A connector box hangs on the rear face of a robot's beam, open toward it. Design the plate that shuts that open side; one per robot, 150 a year.

Datum: centre of the box's open side, seen square on.
- Box: 200 mm wide and 56 mm high outside, in 1.5 mm sheet. A flange on each side reaches out to 118 mm, with screw holes at 111 mm left and right, on the centre line and 18 mm above it.
- Beam: M4 threads behind those holes. Its face is flat from 2 mm below the centre upward; below that it rounds away, and the box hangs free.
- From the beam into the box: a lead hole with a rim 19 mm across, 11 mm above the centre. Also an earth lug 8 mm across, 45 mm to one side and 6 mm up, whose tail points 15 mm toward the lead hole. It must sit on the beam itself.

Keep fingers and dust out; mains voltage inside.

Most of the opening already faces solid beam. What really needs shutting is the strip below, where the beam rounds away. A single flat plate, 236 x 56 mm in 1.5 mm DC01, covers the box and both flanges, and is clamped between flange and beam by the box's own four M4 screws.

One window takes both the leads and the earth lug: 66 mm wide, from 52 mm on the lug's side to 14 mm beyond the centre, and 22 mm high. Its lower edge lies on the centre line, 2 mm above the start of the rounding, so the flat beam closes it all round. The lug then sits on bare beam with no coated sheet in between.

It is laser-cut, brushed and powder-coated, with no bends.

The plate needs an earth of its own: its coating leaves it no sure contact with box or beam, and a loose mains wire could make it live where a hand reaches it below the beam. So it has a 4.5 mm hole 20 mm straight below the centre, for an M4 screw and lock nut that hold a serrated washer, a ring lug and a 1.5 mm² wire to the box's earth. The washer lies inside, against the plate, and bites through the coating. At that height the screw's head hangs free below the beam, and the 8 mm washer stays 2.5 mm clear of the box's floor. The screw is fitted before the plate goes onto the beam.

The part in build123d (millimetres):

```python
"""Box back. Shuts the connector box toward the beam, and where it hangs below it."""

from build123d import *

BACK = Vector(0, 1, 0)
BOTH = (-1, 1)
CLEARANCE = {2.5: 2.9, 3: 3.4, 4: 4.5, 5: 5.5, 6: 6.6}
TRAY_T = 1.5
JUNCTION_L = 200
JUNCTION_H = 56
JUNCTION_TAB = 18
JUNCTION_SCREWS = [(s * (JUNCTION_L / 2 + 11), z) for s in BOTH for z in (0, 18)]
BOX_WINDOW = ((-52, 14), (0, 22))  # the beam's flat side closes it
BACK_EARTH_Z = -20  # the earth screw's head hangs free below the beam


def block(x, y, z, mode=Mode.ADD):
    """A box between two values along each axis."""
    with Locations((sum(x) / 2, sum(y) / 2, sum(z) / 2)):
        Box(abs(x[1] - x[0]), abs(y[1] - y[0]), abs(z[1] - z[0]), mode=mode)


def about(width, middle=0):
    return middle - width / 2, middle + width / 2


def rod(d, start, way, length, mode=Mode.ADD):
    with Locations(Plane(Vector(start) + way * length / 2, z_dir=way)):
        Cylinder(d / 2, length, mode=mode)


with BuildPart() as back:
    block(about(JUNCTION_L + 2 * JUNCTION_TAB), (0, TRAY_T), about(JUNCTION_H))
    block(BOX_WINDOW[0], (0, TRAY_T), BOX_WINDOW[1], Mode.SUBTRACT)
    for x, z in JUNCTION_SCREWS:
        rod(CLEARANCE[4], (x, 0, z), BACK, TRAY_T, Mode.SUBTRACT)
    rod(CLEARANCE[4], (0, 0, BACK_EARTH_Z), BACK, TRAY_T, Mode.SUBTRACT)

result = back.part
```
